One clockwise turn of this part must make one treat toss: rock a door open and shut, draw a sprung striker, and drop it cleanly with the door nearly shut. Origin on its 4 mm pin; X rear, Y up, Z toward the drive gear, mm.

- Striker: pivot (-19.0, -17.3), arm 20, nose radius 1.3, Z ±1.75. It moves from 62° to 86° and pushes back with up to 9 N. At rest a rubber bumper must take the blow, not this part.
- Door: pivot (-10, 23), arm 15, shoe radius 7, Z -6.2 to -3.6. It moves from -43° to 17°.
- Drive gear: bore 8.04 with a flat at 3.32, Z 18.7 to 22.7.
- Case: inner faces at Z ±11, a 9.2 hole toward the gear, rear wall at X 21.3.
- A home switch ahead of the axis has its slot at radii 10.3 to 15.3; its body starts at Z -6.9 and goes outward.

Followers are acetal. No grease, as food is near. 200,000 yearly.

Two followers in two planes suggest two cams back to back. I mould them as one piece in PA6, which runs dry against acetal. The mould parts between them at Z -3, so each profile draws its own way.

The snail grows from about 7 to 16.5 mm radius. It spreads the draw over 250° of turn, which keeps the torque of the lift near 9 N × 20 mm × 28.5/250 = 0.021 N m. The nose rubs dry, and at a friction of about 0.2 that adds up to 0.2 × 9 N × 16.5 mm = 0.030 N m, so the striker asks about 0.05 N m of the drive gear. At 326° it ends in a step, hollowed 1.3 mm because the nose falls on an arc. Its low part leaves the nose 4.5° free, about 1.6 mm, so the bumper takes the blow.

The lobe opens the door over 160° and lets its spring shut it over 170°. At the drop the door is within 5° of shut. The lobe is 3 mm wide and passes 0.9 mm from the switch; a 1.5 mm flag reaches into the slot.

Both cams are pocketed behind 1.5 mm rims. The 4.2 mm bore fits closely over its middle 10 mm and tapers open to both ends.

CAD program (CadQuery, mm):

```python
"""Cam. Snail and door lobe back to back, with the flag for the cycle switch."""

import math
import cadquery as cq

DRAFT = 1
FINE_DRAFT = 0.6  # on faces that fit or run
BEARING_LAND = 10
SKIRT_R, SKIRT_Z = 62.8, 4.5  # foot of the camera's body, from whose skin the striker's pivot is placed
WAIST_R = 43.7
WAIST_Z = 162
RIM_R, RIM_Z = 54.3, 215
PORT_Z = 72
LAUNCH = 30
FLAG_T = 1.5
CASE_IN = 11
POCKET = 48
SWING_R = 32
STRIKER_SWING = 24
STRIKER_TAIL = 20
STRIKER_TAIL_ANGLE = 62
STRIKER_NOSE = 1.3
OVERRUN = 4.5
DOOR_AT = (12, 116)
DOOR_SWING = 60
DOOR_TAIL = 15
DOOR_TAIL_ANGLE = -43
DOOR_SHOE = 7
CAM_AT = (22, 93)
CAM_PIN = 4
CAM_HUB = 8
CAM_FLAT = 3.3
CAM_SPLIT = -3
SNAIL_W = 6
LOBE_W = 3
CAM_RIM = 1.5
FLAG_R = 12.8
DRAW, DROP, UNDERCUT = (70, 320), 326, 1.3  # cam angles over which the striker is drawn, where it is let go, and the hollow of the step
OPENS, SHUTS = (5, 165), (185, 355)  # cam angles of the door
RUN = 0.2
SECOND_Z = (18.7, 22.7)


def polar(radius, angle, about=(0, 0)):
    return about[0] + radius * math.cos(math.radians(angle)), about[1] + radius * math.sin(math.radians(angle))


def swung(point, angle, about=(0, 0)):
    """A point of a lever's own frame, with the lever turned by angle on a pivot at about."""
    return polar(math.hypot(*point), math.degrees(math.atan2(point[1], point[0])) + angle, about)


def slope(angle):
    return math.tan(math.radians(angle))


def skin_r(z):
    """The body's outer radius on its two cones."""
    r, end = (SKIRT_R, SKIRT_Z) if z < WAIST_Z else (RIM_R, RIM_Z)
    return WAIST_R + (r - WAIST_R) * (z - WAIST_Z) / (end - WAIST_Z)


def launch_line(along, above=0):
    """A point of the toss frame, so far in from the port and so far above the line of flight."""
    return swung((along, above), -LAUNCH, (-skin_r(PORT_Z), PORT_Z))


STRIKER_AT = launch_line(POCKET, SWING_R)


def turned(points):
    """A section of (radius, height) points, revolved."""
    return cq.Workplane("XZ").polyline(points).close().revolve(360, (0, 0), (0, 1))


def running_bore(d, z0, z1):
    """A long bore that two core pins form: a land in the middle, and draft toward both ends."""
    flared = (z1 - z0 - BEARING_LAND) / 2
    mouth = d / 2 + flared * slope(FINE_DRAFT)
    return turned([(0, z0), (mouth + 0.3, z0), (mouth, z0 + 0.3), (d / 2, z0 + flared), (d / 2, z1 - flared), (mouth, z1 - 0.3), (mouth + 0.3, z1), (0, z1)])


def eased(turn, span):
    return (1 - math.cos(math.pi * min(max((turn - span[0]) / (span[1] - span[0]), 0), 1))) / 2


def striker_lift(turn):
    """The snail's law. Its base clears the nose by as much as the bumper gives, so that the bumper takes the blow."""
    return (STRIKER_SWING + OVERRUN) * min(max((turn - DRAW[0]) / (DRAW[1] - DRAW[0]), 0), 1) - OVERRUN


def door_lift(turn):
    return DOOR_SWING * (eased(turn, OPENS) - eased(turn, SHUTS))


def left_of(v):
    """The unit vector a quarter turn to the left of v."""
    return cq.Vector(-v.y, v.x, 0).normalized()


def cam_points(pivot, arm, rest, nose, lift, turns):
    """The curve that a lever's round nose follows on a cam that turns clockwise."""

    def path(t):
        x, y = polar(arm, rest + lift(t), pivot)
        return cq.Vector(*swung((x - CAM_AT[0], y - CAM_AT[1]), t), 0)

    return [path(t) + left_of(path(t + 1) - path(t - 1)) * nose for t in turns]


def snail(inset, start=DROP - 360, end=DROP):
    """Its step is hollow, so that the nose, which swings on an arc, falls clear of it."""
    turns = [start + k * (end - start) / 44 for k in range(45)]
    points = cam_points(STRIKER_AT, STRIKER_TAIL, STRIKER_TAIL_ANGLE, STRIKER_NOSE + inset, striker_lift, turns)
    tip, foot = points[-1], points[0]
    hollow = (tip + foot) * 0.5 + left_of(foot - tip) * UNDERCUT
    return cq.Wire.assembleEdges([cq.Edge.makeSpline(points), cq.Edge.makeThreePointArc(tip, hollow, foot)])


def lobe(inset, start=0, end=360):
    points = cam_points(DOOR_AT, DOOR_TAIL, DOOR_TAIL_ANGLE, DOOR_SHOE + inset, door_lift, range(start, end, 5))
    if end - start == 360:
        return cq.Wire.assembleEdges([cq.Edge.makeSpline(points, periodic=True)])
    return cq.Wire.assembleEdges([cq.Edge.makeSpline(points), cq.Edge.makeLine(points[-1], points[0])])


def loft(wire0, z0, wire1, z1):
    return cq.Solid.makeLoft([wire0.moved(cq.Location((0, 0, z0))), wire1.moved(cq.Location((0, 0, z1)))])


def disc(curve, width, pocket):
    """One of the two cams, from the split outward, with a pocket in its face."""
    face = CAM_SPLIT + width
    floor = CAM_SPLIT + math.copysign(1.4, width)
    body = loft(curve(0), CAM_SPLIT, curve(0.08), face)
    hollow = loft(curve(CAM_RIM, *pocket), face, curve(CAM_RIM + 0.1, *pocket), floor)
    return cq.Workplane(obj=body).cut(cq.Workplane(obj=hollow))


cam = disc(snail, SNAIL_W, (DROP - 385, DROP - 10)).union(disc(lobe, -LOBE_W, (55, 315)))

# the hub, widest at the split, and the gear's seat
foot_z = RUN - CASE_IN
hub_r = (CAM_HUB + 0.55) / 2
hub = turned([
    (0, foot_z),
    (hub_r - (CAM_SPLIT - foot_z) * slope(FINE_DRAFT), foot_z),
    (hub_r, CAM_SPLIT),
    (hub_r - (SECOND_Z[0] - CAM_SPLIT) * slope(FINE_DRAFT), SECOND_Z[0]),
    (CAM_HUB / 2, SECOND_Z[0]),
    (CAM_HUB / 2, SECOND_Z[1] - 0.3),
    (CAM_HUB / 2 - 0.2, SECOND_Z[1]),
    (0, SECOND_Z[1]),
])
flat = cq.Workplane("XY", origin=(0, CAM_FLAT, SECOND_Z[0])).box(
    2 * CAM_HUB, CAM_HUB - CAM_FLAT, SECOND_Z[1] - SECOND_Z[0], centered=(True, False, False)
)
cam = cam.union(hub).cut(flat)

# the flag, narrowing toward its free end
flag_h = CAM_SPLIT - 1 - foot_z
narrowing = 2 * flag_h * slope(DRAFT)
flag = (
    cq.Workplane("XY", origin=(-FLAG_R, -1.5, CAM_SPLIT - 1))
    .rect(FLAG_T, 4)
    .workplane(offset=-flag_h)
    .rect(FLAG_T - narrowing, 4 - narrowing)
    .loft(ruled=True)
)
cam = cam.union(flag).cut(running_bore(CAM_PIN + RUN, foot_z, SECOND_Z[1]))

result = cam
```
